A turbo pump's rotor is centred at its top by repelling magnet rings, and this part holds the fixed set inside the turning one. Heights are from the underside of the turning rings, which have a 20 mm bore. The fixed rings, 12 mm inside, 19 mm outside and 15 mm high, must sit 0.2 mm higher, finely adjustable, to press the rotor down with 40 N; they are pushed up as hard. A nut of M12 x 1, 5 mm high, closes them from below. A dry backup bearing of 4 x 9 x 4 mm belongs at -6 mm, round a 3.8 mm rotor pin that ends at -1 mm. The support above has a 12 mm guide from 18.5 to 31 mm and an M10 x 1 thread to 36 mm, with a 5 mm lock nut on top; a screen lies at 44 mm. High vacuum, 400 a year.

The post stands inside the magnets, so it must not be magnetic: 316L, which also suits the vacuum. Magnet seat, guide and bearing seat are turned in one chucking, because any runout between them eats into the 0.1 mm that the rotor pin has in the backup bearing.

An 18 mm collar above the magnets takes their 40 N upward push. It is smaller than the magnets, so it cannot touch the turning rings.

Height is set by the M10 x 1 thread: 0.2 mm is 72° of turn, made with a driver in the 1.5 mm slot on top and held by the lock nut. The 11.97 mm shank keeps the post upright in its guide while it is turned.

The backup bearing sits in the lower end, inside the M12 thread. That saves height but leaves less than 1 mm of wall under the thread, so the magnet nut must be tightened gently.

The model, in CadQuery:

```python
"""Magnet post. z is up from the pump's foot; the underside of the turning rings, from which the brief measures, is at MAGNET_Z."""

import math
import cadquery as cq

RELIEF = 2
MAGNET_Z = 154
MAGNET_H = 15
INNER_MAGNET = (12, 19)
BACKUP_BEARING = (4, 9, 4)
BACKUP_Z = 148
MAGNET_OFFSET = 0.2
POST_THREAD = 10
POST_COLLAR_TOP = 171
POST_THREAD_Z = (183.5, 197)


def rod(d, z0, z1):
    return cq.Workplane("XY", origin=(0, 0, z0)).circle(d / 2).extrude(z1 - z0)


def stud(d, pitch, shoulder, tip, relief):
    """An outside thread with a relief at its shoulder and a chamfer at its tip."""
    way, root = math.copysign(1, tip - shoulder), round(d / 2 - 0.7 * pitch, 1)
    return (
        cq.Workplane("XZ")
        .polyline([
            (0, shoulder),
            (root, shoulder),
            (root, shoulder + way * relief),
            (d / 2, shoulder + way * relief),
            (d / 2, tip - way * (d / 2 - root)),
            (root, tip),
            (0, tip),
        ])
        .close()
        .revolve(360, (0, 0), (0, 1))
    )


FIXED_MAGNET_Z, POST_SLOT = MAGNET_Z + MAGNET_OFFSET, 1.5

post = (
    rod(INNER_MAGNET[0] - 0.03, FIXED_MAGNET_Z + 0.5, POST_THREAD_Z[0])
    .union(rod(INNER_MAGNET[1] - 1, FIXED_MAGNET_Z + MAGNET_H, POST_COLLAR_TOP))
    .union(stud(INNER_MAGNET[0], 1, FIXED_MAGNET_Z + 0.5, BACKUP_Z, RELIEF))
    .union(stud(POST_THREAD, 1, *POST_THREAD_Z, RELIEF))
)
post = (
    post.faces("<Z").workplane(origin=(0, 0, BACKUP_Z))
    .cboreHole(7, BACKUP_BEARING[1] - 0.01, BACKUP_BEARING[2], 7)
)
slot = (
    cq.Workplane("XY", origin=(0, 0, POST_THREAD_Z[1] - POST_SLOT))
    .rect(2 * POST_THREAD, POST_SLOT)
    .extrude(POST_SLOT)
)
post = post.cut(slot)  # driver slot

result = post
```
